Damp air in a turbine's hollow mast must not reach the terminal box at its foot. The cable passes from one to the other through a steel boss, and we need the piece that closes the space around it and keeps the cable from sliding.

The boss has a smooth seat, 27 mm across and 20 mm deep from its outer face, ending at a 24 mm throat. The box's floor lies 1.2 mm beyond that outer face and has an 18 mm hole for the cable. The cable is round, with a jacket 11.8 mm across. It is pushed through with a bare end, after your part is in its seat.

The cable hangs from a gland higher up, so only stray tugs arrive here. Nothing moves in service. Temperatures run from -20 to +40 °C, and it should last without attention. Plan for 1,500 pieces a year.

One soft ring can both seal and grip if it is squeezed between seat and cable. I mould it in EPDM, which stays elastic at -20 °C and stands damp and ageing well.

Free, the bush is 27.6 mm outside and 11.2 mm in the bore. Seat and cable each take up 0.6 mm of diameter, so its 8.2 mm wall is pressed to 7.6 mm, about 7%. That keeps it tight on both faces.

It is 20 mm long and fills the seat. The last 3 mm taper to 25.6 mm, so it enters the 27 mm seat freely before the squeeze begins. That smaller end is still wider than the 24 mm throat and comes to rest on its step. On the other side the box's floor, with its 18 mm hole, keeps the bush from coming out.

The cable arrives with a bare end, so the ring needs no slit, which would be a path for damp.

The model, in CadQuery:

```python
"""Lead bush."""

import cadquery as cq

LEAD_IN = 1
OUTLET_BORE = 27
CABLE_D, BUSH_L, BUSH_SQUEEZE, BUSH_TAPER_L = 11.8, 20, 0.6, 3
BUSH_BORE = CABLE_D - BUSH_SQUEEZE

radius = (OUTLET_BORE + BUSH_SQUEEZE) / 2
result = (
    cq.Workplane("XZ")
    .polyline([
        (BUSH_BORE / 2, 0),
        (radius, 0),
        (radius, BUSH_L - BUSH_TAPER_L),
        (radius - LEAD_IN, BUSH_L),
        (BUSH_BORE / 2, BUSH_L),
    ])
    .close()
    .revolve(360, (0, 0, 0), (0, 1, 0))
)
```
